Each driven wheel of an indoor robot needs a piece that joins it to its axle and centres it. Wheels must come off without disturbing the axle. Forty pieces a year.

Datum: the end face of a 16 mm sleeve on the axle; distances run outwards.
- The axle is 11.98 mm in diameter and ends at 20.5. Its 4 × 4 × 16 key, round-ended, stands 1.5 proud between 2 and 18.
- A 20 mm cap, drawn up by a screw in the axle's end, must press on this piece and not on the axle.
- The wheel's web lies from 8 to 16. It has a 34 mm bore and five 5.5 mm holes on a 54 mm circle.
- Inside the wheel there is a recess 71 mm in diameter.
- Peak torque is 6 N m; shocks on the wheel reach 270 N.

The cap has to clamp this piece against the sleeve, so I make it 21 mm long, 0.5 mm past the axle's end.

It is turned from 6061 bar in one piece: a flange and a boss. The flange is 8 mm thick, which puts its face where the wheel's web sits and gives five tapped M5 holes a thread of 1.6 diameters. At 64 mm across it leaves 2.5 mm outside those holes and 3.5 mm of room in the wheel's recess. The boss is 33.9 mm in diameter and centres the 34 mm wheel bore, so the bolts only clamp.

The 12 mm bore has a broached keyway 4 mm wide. Peak torque puts 6 N m / 6 mm = 1,000 N on the key. It bears on 1.5 × 12 mm of hub, which is 56 MPa, well within 6061-T6. Steel would add mass with no need. Taking out the five bolts frees the wheel and leaves the hub clamped.

The model, in OpenSCAD:

```openscad
// Hub.

$fn = 96;
eps = 0.01;

BEARING_BORE = 12;
HUB_D = 64;
HUB_T = 8;
HUB_L = 21;
HUB_PILOT_D = 33.9;
KEY_W = 4;
KEYWAY_TO = 7.8;
RIM_PCD = 54;
RIM_BOLTS = 5;
CHAMFER = 0.5;

module ring_of(pcd, count, start = 45) {
    for (k = [0 : count - 1])
        rotate([0, 0, start + k * 360 / count])
            translate([pcd / 2, 0, 0])
                children();
}

module hub_body() {
    rotate_extrude()
        polygon([
            [BEARING_BORE / 2 + CHAMFER, 0],
            [HUB_D / 2 - CHAMFER, 0],
            [HUB_D / 2, CHAMFER],
            [HUB_D / 2, HUB_T],
            [HUB_PILOT_D / 2, HUB_T],
            [HUB_PILOT_D / 2, HUB_L - CHAMFER],
            [HUB_PILOT_D / 2 - CHAMFER, HUB_L],
            [BEARING_BORE / 2 + CHAMFER, HUB_L],
            [BEARING_BORE / 2, HUB_L - CHAMFER],
            [BEARING_BORE / 2, CHAMFER]
        ]);
}

module hub() {
    difference() {
        hub_body();
        // keyway
        translate([0, -KEY_W / 2, -eps])
            cube([KEYWAY_TO, KEY_W, HUB_L + 2 * eps]);
        ring_of(RIM_PCD, RIM_BOLTS, 0)
            translate([0, 0, -eps])
                cylinder(r = 2.5, h = HUB_T + 2 * eps);  // M5
    }
}

hub();
```
